Hoses connect to a hydraulic cylinder through this part, which stands on the side of the barrel. The datum is the barrel's axis.

- The barrel is 63 mm in outside diameter and weldable steel. Its 7 mm oil hole may lie up to 2.5 mm off this part's centre, along the barrel.
- The hose fitting is G3/8 to ISO 1179. It needs 12.5 mm of full thread and a flat seat at least 23 mm across.
- That seat may be at most 60 mm from the datum.
- Working pressure is 172 bar, proof 258 bar, and the joint to the barrel must not leak.
- Each cylinder has two, so 3,000 are needed a year. They work outdoors.

A round boss can be turned, drilled, tapped and parted off from 25 mm S355 bar, which welds readily to the barrel. Milling then gives the lower end a 31.5 mm radius to sit on the tube.

The 25 mm diameter leaves a 24 mm face inside its 0.5 mm edge chamfer, enough for the fitting's seat, and 4.2 mm of wall outside the thread. At 172 bar hoop stress there is about 45 MPa.

The seat stands 51 mm from the datum. Full thread then ends 7 mm above the barrel's crown, so a 5 mm fillet weld stays below it. The threaded bore is 15.5 mm deep to give the tap its lead. Below that the 15.25 mm core runs right through; its 7.6 mm radius covers an oil hole that reaches 6 mm from centre.

The model, in build123d:

```python
"""Port boss. Its origin lies on the barrel's axis."""

from build123d import *

EDGE = 0.5  # broken edges
BARREL_D = 63
PORT_TOP = 51
BOSS_D = 25
BOSS_LOW = 28.5
PORT_THREAD = 16.66
PORT_DEEP = 15.5
PORT_CORE = 15.25
UP = (Align.CENTER, Align.CENTER, Align.MIN)


def rim(part, d, z):
    """The circular edge of diameter d at height z."""
    return part.edges().filter_by(GeomType.CIRCLE).filter_by(lambda e: abs(2 * e.radius - d) + abs(e.arc_center.Z - z) < 0.01)


with BuildPart() as boss:
    with Locations((0, 0, BOSS_LOW)):
        Cylinder(BOSS_D / 2, PORT_TOP - BOSS_LOW, align=UP)
    with Locations((0, 0, PORT_TOP)):
        CounterBoreHole(PORT_CORE / 2, PORT_THREAD / 2, PORT_DEEP)
    chamfer(rim(boss, BOSS_D, PORT_TOP), EDGE)
    Cylinder(BARREL_D / 2, 2 * BOSS_D, rotation=(0, 90, 0), mode=Mode.SUBTRACT)

result = boss.part
```
